This part holds up two oil troughs, one on each side of a turning disk. Work in a frame that leans 11° with the troughs: x from the disk's middle plane, z up from the tank's rim, near enough.

Below, it joins a steel angle 3 mm thick. The angle's upright web spans x = 21 to 24 and is 48 mm high here, and it may be slotted from the top down to z = 28. Its foot runs on to x = 59, with its top at about z = 3.

Above, a flat bridge 34 mm wide rests on it at z = 106. The troughs' inner walls slope down and outward at 45° from x = ±17, z = 108.5.

A hand may press 100 N on a trough's rear end, 143 mm behind this part's top and 43 mm to one side. The disk's rim passes close behind, so nothing may project to the rear. We need 500 a year, welded in and coated.

The hand's 14.3 N m bends the post about its thin direction, so thickness matters most. A 34 × 6 mm strip has a section modulus of 204 mm³ and sees 70 MPa; the sideways lever adds only 4. At 4 mm it would see about 160 MPa and have only 30 % of the stiffness. The material is S355, laser cut flat, which leaves the rear face smooth beside the disk.

The troughs' middle plane lies to one side of the web, so the post is not just a strip. A notch 3.2 mm wide and open below drops over the web up to z = 28, and the web's own slot takes the post above that. Beyond the web, a gusset spreads 30 mm over the foot and rises to z = 48. Its lower inside corner is cut off to clear the angle's bend.

At the top, a shoulder on each side reaches 4 mm out and ends in a short 45° face. The troughs seat on these faces at the right angle before welding.

CAD program (OpenSCAD, mm):

```openscad
// Post. A strip with a gusset, which drops over the base's web.

$fn = 96;

FRAME_T = 3;
POST_T = 6;
BRIDGE_T = 4;
CHEEK_Z = 48;
DISK_X = -21;
POST_W = 34;
POST_H = 110;
POST_LIFT = 1.5;
LAP_Z = 28;  // post and web are slotted into each other
LAP_PLAY = 0.2;
GUSSET_W = 30;  // the post reaches through the web and down to the foot
GUSSET_LOW = 3.5;
GUSSET_RELIEF = 4;
TROUGH_SINK = 1.5;
SEAT_W = 4;  // a shoulder at each top corner of the post seats a trough at 45 degrees, within the weld

edge = POST_W / 2;
back = -DISK_X - LAP_PLAY / 2;
front = FRAME_T - DISK_X + LAP_PLAY / 2;
top = POST_H - BRIDGE_T;
corner = POST_H - TROUGH_SINK;
shoulder = [
    [edge, corner - 2 * SEAT_W],
    [edge + SEAT_W, corner - SEAT_W],
    [edge + corner - top, top]
];

module post() {
    rotate([90, 0, 0])
        linear_extrude(height = POST_T)
            polygon(concat(
                [for (i = [2:-1:0]) [-shoulder[i][0], shoulder[i][1]]],
                [
                    [-edge, POST_LIFT],
                    [back, POST_LIFT],
                    [back, LAP_Z],
                    [front, LAP_Z],
                    [front, GUSSET_LOW + GUSSET_RELIEF],
                    [front + GUSSET_RELIEF, GUSSET_LOW],
                    [front + GUSSET_W, GUSSET_LOW],
                    [front + GUSSET_W, GUSSET_LOW + POST_T],
                    [front + POST_T, CHEEK_Z],
                    [edge, CHEEK_Z]
                ],
                shoulder
            ));
}

post();
```
